This is the outer skin of the left arm of a tin toy robot. The arm is rigid and turns as a whole at the shoulder. Datums are the shoulder axis and the plane of the skin's open edge, which faces the body.

- A flat plate closes the open side. Its rim is 0.35 mm thick, follows the skin's outline, and can be pressed inward over the lowest 1.5 mm of the wall. That must hold the two together.
- A rod end with a 5 mm collar stands inside on the shoulder axis, up to 3.2 mm above the edge plane.
- Nothing may stand more than 16 mm above the edge plane.
- Shoulder friction holds 4 N·mm. The closed arm should need no more than 2 N·mm when level.
- It should look jointed: a marked elbow, a forearm pointing forward, and a claw with finger and thumb.
- Painted, handled daily, indoors.
- 2,000 a year.

The arm has to look jointed, weigh little and be held by nothing but a closed rim. I draw it in one piece from 0.35 mm tinned and lacquered DC01.

Every section starts with an upright wall and narrows above it, so the punch comes out. Elbow rolls and wrist ribs are only changes in height and outline along the arm. The elbow is the highest place, 10.6 mm above the edge, and the finger falls to under 4 mm. At the shoulder there is about 8 mm inside, well clear of the rod end. A low button, 0.4 mm proud, marks the joint outside.

The foot of the wall flares outward by 0.4 mm over its last 1.5 mm. The plate's rim closes over that slope and cannot pull off. The flare opens toward the edge, so it is no undercut.

With its plate the arm weighs about 7 g, centred some 22 mm out: 1.5 N·mm.

CAD program (build123d, mm):

```python
"""Left arm."""

import math
from bisect import bisect
from functools import cache
from itertools import accumulate
from build123d import *

TIN = 0.35  # tinplate of all shells: DC01 that is tinned and lacquered in the flat, and then drawn
ARM_TOP = 5
ARM = [(-5, -1.5, 5, -1.5, 9.3, 2.6), (-6.4, -8, 6, -7, 9.4, 2.6), (-7.2, -11.4, 6.6, -10.4, 9.5, 2.6),
       (-8.5, -14, 7.4, -13, 10.6, 2.6), (-9, -16.4, 7.9, -15.2, 11, 2.6), (-8.2, -20, 7.9, -18.4, 9.5, 2.5),
       (-8.4, -22.4, 8.8, -20.2, 10.2, 2.6), (-7.6, -25, 9.2, -22.4, 10, 2.6), (-5.2, -28, 9.4, -24.6, 8.6, 2.5),
       (-2, -32.6, 10.8, -28.4, 6.9, 2.4), (-1.1, -34, 11.2, -29.7, 7.3, 2.6), (-0.2, -35.5, 11.6, -31.1, 6.3, 2.3),
       (0.6, -36.8, 11.9, -32.3, 6.7, 2.6), (1.4, -38.2, 12.2, -33.6, 5.7, 2.3), (2.1, -39.4, 12.5, -34.8, 6.1, 2.6),
       (3.4, -41.8, 12.8, -37.4, 5.2, 2.5), (3.9, -43.2, 12, -40, 4.4, 2.6), (4.8, -48.4, 10.8, -47.6, 4.1, 2.6)]
FINGER_TIP = 3
THUMB = [(6.8, -39, 9.6, -35.6, 3.4, 2.2), (10.4, -42, 13.8, -37.6, 4.6, 2.2), (14.2, -45, 17.8, -40.4, 6, 2.2)]
THUMB_TIP = 3
ARM_RIM, ARM_EDGE = 2.3, 0.8  # the plate's rim round the shell, and its radius
ARM_FLARE = 0.4  # the shell's foot spreads by this much all round, and the rim is closed over it
ARM_BOSS_D, ARM_BOSS_Z, ARM_BOSS_PROUD = 4.4, -2, 0.4  # the button on the outside of the shoulder


def blend(rows, at):
    """Rows at the shares `at` of their run, on curves through the given ones that never overshoot them."""
    steps = [max(math.dist(a[:2], b[:2]), math.dist(a[2:4], b[2:4]), abs(a[4] - b[4])) for a, b in zip(rows, rows[1:])]
    rates = [[(v - u) / h for u, v in zip(a, b)] for a, b, h in zip(rows, rows[1:], steps)]
    slopes = [rates[0], *([2 * p * q / (p + q) if p * q > 0 else 0 for p, q in zip(a, b)] for a, b in zip(rates, rates[1:])), rates[-1]]
    run, out = [0, *accumulate(steps)], []
    for share in at:
        k = min(bisect(run, share * run[-1]), len(steps)) - 1
        h, t = steps[k], (share * run[-1] - run[k]) / steps[k]
        out.append(tuple((1 + 2 * t) * (1 - t) ** 2 * a + t * (1 - t) ** 2 * h * p + t * t * (3 - 2 * t) * b + t * t * (t - 1) * h * q
                         for a, b, p, q in zip(rows[k], rows[k + 1], slopes[k], slopes[k + 1])))
    return out


def round_end(row, reach, upright, edge=False):
    """Rows that close a shape `reach` beyond this row: as a dome, or flat with an edge of that radius."""
    a, b = Vector(*row[:2]), Vector(*row[2:4])
    middle, half, way = (a + b) / 2, (b - a).length / 2, (b - a).normalized()
    out = []
    for angle in (15, 30, 45, 60, 75, 90 if edge else 85):
        sin, cos = math.sin(math.radians(angle)), math.cos(math.radians(angle))
        centre = middle + Vector(-way.Y, way.X) * reach * sin
        w, h = (half - abs(reach) * (1 - cos), row[4] - abs(reach) * (1 - cos)) if edge else (half * cos, upright + (row[4] - upright) * cos)
        p, q = centre - way * w, centre + way * w
        out.append((p.X, p.Y, q.X, q.Y, h, row[5]))
    return out


def ribs(shape, wall):
    """The points of each section of a drawn shape, `wall` under its skin."""
    rows, upright, count, points = shape
    grid = []
    for x0, y0, x1, y1, h, n in blend(rows, [k / count for k in range(count + 1)]):
        grid.append([])
        for k in range(points + 1):
            sin, cos = abs(math.sin(math.pi * k / points)), math.cos(math.pi * k / points)
            r = (sin ** n + abs(cos) ** n) ** (-1 / n)
            u = (1 - r * cos) / 2
            grid[-1].append(Vector(x0 + (x1 - x0) * u, y0 + (y1 - y0) * u, upright + (h - upright) * r * sin))
    out = []
    for i, row in enumerate(grid):
        out.append([])
        for k, point in enumerate(row):
            along = grid[min(i + 1, count)][k] - grid[max(i - 1, 0)][k]
            around = row[k + 1] - row[k - 1] if 0 < k < points else Vector(0, 0, -1 if k else 1)
            normal = around.cross(along) if 0 < i < count else (row[-1] - row[0]).cross(Vector(0, 0, -1 if i else 1))
            out[-1].append(point - normal.normalized() * wall)
    return out


def pan(shape, wall=0.0):
    """A drawn shape as a solid that reaches below its rim at z = 0; with `wall`, the room inside it."""
    wires, upright = [], shape[1]
    for row in ribs(shape, wall):
        ways = [Vector(0, 0, (row[1] - row[0]).length), Vector(0, 0, -(row[-1] - row[-2]).length)]
        crown = Edge.make_spline(row, ways, parameters=list(range(len(row))), scale=False)
        feet = [Vector(p.X, p.Y, -upright - 4 * wall) for p in (row[-1], row[0])] if upright > 0 else []
        corners = [row[-1], *feet, row[0]]
        wires.append(Wire([crown, *(Edge.make_line(a, b) for a, b in zip(corners, corners[1:]))]))
    solid = Solid.make_loft(wires)
    return solid if upright > 0 else solid.split(Plane.XY.offset(-0.1 - wall / 3))


ARM_LAP = ARM_RIM - ARM_EDGE
ARM_WALL = ARM_LAP + 0.3
ARM_ROWS = [(*row[:4], row[4] - ARM_EDGE + TIN, row[5]) for row in ARM[::-1]]
ARM_ROWS = round_end(ARM_ROWS[0], -FINGER_TIP, ARM_WALL)[::-1] + ARM_ROWS + round_end(ARM_ROWS[-1], ARM_TOP - ARM[0][1], ARM_WALL)
THUMB_ROWS = [(*row[:4], row[4] - ARM_EDGE + TIN, row[5]) for row in THUMB[::-1]]
THUMB_ROWS = round_end(THUMB_ROWS[0], -THUMB_TIP, ARM_WALL + TIN)[::-1] + THUMB_ROWS
ARM_SHAPE = (ARM_ROWS, ARM_WALL, 100, 12)
THUMB_SHAPE = (THUMB_ROWS, ARM_WALL + TIN, 24, 12)


@cache
def arm_rim(count):
    """The rim of the arm and its thumb, anticlockwise from the shoulder, as (point, outward normal)."""
    with BuildSketch() as outline:
        for shape in (ARM_SHAPE, THUMB_SHAPE):
            rows = ribs(shape, 0)[1:-1]
            rim = [(p.X, p.Y) for p in [row[0] for row in rows[::-1]] + [row[-1] for row in rows]]
            with BuildLine():
                if shape is ARM_SHAPE:
                    Spline(*rim, periodic=True)
                else:
                    edge = Spline(*rim)
                    Line(edge @ 1, edge @ 0)
            make_face()
        fillet([v for v in outline.vertices() if math.dist((v.X, v.Y), THUMB[1][:2]) < 6], 1.1)
    wire = outline.sketch.wire()
    ring = [wire @ (k / count) for k in range(count)]
    if sum(a.cross(b).Z for a, b in zip(ring, ring[1:])) < 0:
        ring.reverse()
    top = max(range(count), key=lambda k: ring[k].Y)
    ring = ring[top:] + ring[:top]
    return [(ring[k], (ring[(k + 1) % count] - ring[k - 1]).cross(Vector(0, 0, 1)).normalized()) for k in range(count)]


def arm_outline(grow, runs=16, points=20):
    """That rim, grown all round."""
    ring = 2 * [point + out * grow for point, out in arm_rim(runs * points)]
    return Face(Wire([Edge.make_spline(ring[k:k + points + 1], [(ring[end + 1] - ring[end - 1]) / 2 for end in (k, k + points)], parameters=list(range(points + 1)), scale=False)
                      for k in range(0, runs * points, points)]))


def arm_flare(grow, high):
    """The arm's flared foot as a solid, grown all round, from the shell's edge to `high` above it."""
    ends = [arm_outline(grow + ARM_FLARE * (1 - z / ARM_LAP)).moved(Pos(0, 0, z)) for z in (0, high)]
    return Solid(Shell([*ends, *(Face.make_surface_from_curves(a, b) for a, b in zip(ends[0].edges(), ends[1].edges()))]))


@cache
def arm_form(wall):
    with BuildPart() as foot:
        add(arm_flare(-wall, ARM_LAP + 0.6 - wall))
        extrude(arm_outline(ARM_FLARE - wall), 3 + 4 * wall, dir=(0, 0, -1))
    with BuildPart() as form:
        add(pan(ARM_SHAPE, wall))
        add(pan(THUMB_SHAPE, wall))
        add(foot.part)
        with BuildSketch(Plane.XY.offset(ARM[0][4] - ARM_EDGE + TIN + ARM_BOSS_PROUD - wall)):
            with Locations((0, ARM_BOSS_Z)):
                Circle(ARM_BOSS_D / 2 - wall / 2)
        extrude(amount=-1.8, taper=-35)
    return form.part


def make_right_arm():
    with BuildPart() as arm:
        add(arm_form(0))
        add(arm_form(TIN), mode=Mode.SUBTRACT)
        split(bisect_by=Plane.XY)
    return arm.part


with BuildPart() as arm:
    add(mirror(make_right_arm(), Plane.YZ, mode=Mode.PRIVATE))

result = arm.part
```
